Please design the cushion for a robot's elbow stop; we need 1,000 a year. A hardened steel pin, 16 mm across, stands 17 mm proud of a flat machined face on the lower arm, 112 mm from the elbow's axis. Two firm limits apply. The elbow's drum turns past with a radius of 95.5 mm. Its two stop lugs swing towards the pin from opposite sides, and each must first touch the cushion when its flat face is 15 mm from the pin's centre. The lugs cover the space from 4 to 28 mm off the machined face. Slow overruns should end softly. In a full-speed crash the pin takes about 28 kN, and the cushion may be destroyed, so it must be replaceable without special tools. It works in oily mist.

The lugs' position sets the width: 30 mm, 15 each side of the pin. The same 30 mm the other way leaves 1.5 mm to the drum. Moulded polyurethane is tough and springy, and stands up to oil.

The block is 20 mm long, so the lugs meet it over 16 mm. On each side there are 7 mm of rubber between lug and pin. The corners have a 12 mm radius, which leaves a flat only 6 mm wide. A lug touches this strip first, and the contact then widens as the block is squeezed, so the force builds up gradually.

The hole is blind, 17 mm deep, with 3 mm of material over the pin's end. It is 15.6 mm across, so it grips the 16 mm pin by 0.4 mm and needs no screw. A crushed block is pulled off and a new one pushed on. The hole's mouth is flared to start it on the pin.

CAD program (CadQuery, mm):

```python
"""Elbow stop."""

import cadquery as cq

LEAD = 0.5  # lead-in chamfer
# a polyurethane block, pushed over a steel pin (diameter, length)
size, corner, pin = (30, 30, 20), 12, (16, 40)
BUMPER_SKIN = 3
BUMPER_GRIP = 0.4

r, deep = (pin[0] - BUMPER_GRIP) / 2, size[2] - BUMPER_SKIN

block = (
    cq.Workplane("XY")
    .box(*size, centered=(True, True, False))
    .edges("|Z")
    .fillet(corner)
    .faces(">Z")
    .edges()
    .fillet(2)
)

bore = (
    cq.Workplane("XZ")
    .polyline([(0, 0), (r + LEAD, 0), (r, 2 * LEAD), (r, deep), (0, deep)])
    .close()
    .revolve(360, (0, 0, 0), (0, 1, 0))
)

result = block.cut(bore)
```
